A ball screw in the thigh of a walking exoskeleton moves its nut up and down. This piece passes the nut's motion to a crosshead below, while the screw's free end runs inside it. Heights are from the face on which the nut seats, downward.

- Nut: 17.5 mm across, with an M15 x 1 nose 7.5 mm long.
- Screw: 8 mm, with a guide bush 8.9 mm across and 7 mm long at its end. The end hardware reaches 81 mm down at one end of the stroke; at the other, the bush lies between 9.6 and 16.6 mm and must still be guided.
- Crosshead: top face at 116 mm, M8 thread 11 mm deep.
- Room: 10.5 mm round the axis.
- Load: 1.55 kN pull or push, and 0.52 N m of twist, which must not loosen either joint.
- Greased, under a cover. Make 100 a year.

Everything lies on one axis, so the piece is turned from 7075 bar in one go, and the bore stays true to both threads.

The bore is 9 mm, which leaves the bush 0.05 mm a side. It is 85 mm deep, 4 mm more than the screw needs. It begins 10.5 mm down, below the nut's thread and its relief, so at the short end of the stroke the bush still has 6 mm of guidance.

Outside, 12 mm leaves 49.5 mm² of wall: 1,550 / 49.5 = 31 MPa. The head round the M15 thread is 18 mm across, with 1.5 mm of wall and 1.5 mm to the cover.

An M8 stud, 10 mm long, enters the crosshead, and the shoulder at 116 mm seats on it. The stud's 6 mm relief is the weakest section in tension: 1,550 / 28.3 = 55 MPa.

Both threads get locking compound. A 3 mm cross hole in the solid lower end takes a bar for tightening them.

CAD program (OpenSCAD, mm):

```openscad
// Push tube. From the face that the ball nut seats on, down.

$fn = 96;

NOSE_D = 15;
NOSE_L = 7.5;
TUBE_D = 12;
TUBE_HEAD_D = 18;
TUBE_HEAD_L = 12;
TUBE_L = 116;
TUBE_BORE = 9;
TUBE_DEPTH = 85;
STUD_D = 8;
STUD_L = 10;
TOMMY_D = 3;
TOMMY_Z = 6 - TUBE_L;
eps = 0.1;

// A body of revolution about z, from its outline as [diameter, z].
module turned(profile) {
    rotate_extrude()
        polygon([for (p = profile) [p[0] / 2, p[1]]]);
}

tip = -TUBE_L - STUD_L;
relief = STUD_D - 2;

outside = [
    [TUBE_HEAD_D - 0.8, 0],
    [TUBE_HEAD_D, -0.4],
    [TUBE_HEAD_D, 1 - TUBE_HEAD_L],
    [TUBE_D, -TUBE_HEAD_L - 2],
    [TUBE_D, 0.5 - TUBE_L],
    [TUBE_D - 1, -TUBE_L]
];
stud = [
    [relief, -TUBE_L],
    [relief, -TUBE_L - 2],
    [STUD_D, -TUBE_L - 2],
    [STUD_D, tip + 1],
    [relief, tip],
    [0, tip]
];
bore = [
    [0, -TUBE_DEPTH],
    [TUBE_BORE, -TUBE_DEPTH],
    [TUBE_BORE, -NOSE_L - 3],
    [NOSE_D - 1, -NOSE_L - 3],
    [NOSE_D - 1, -NOSE_L - 1.5],
    [NOSE_D, -NOSE_L - 1.5],
    [NOSE_D, 0]
];

difference() {
    turned(concat(outside, stud, bore));

    // for a bar, to tighten both threads
    translate([0, 0, TOMMY_Z])
        rotate([0, 90, 0])
            cylinder(d = TOMMY_D, h = TUBE_D + 2 * eps, center = true);
}
```
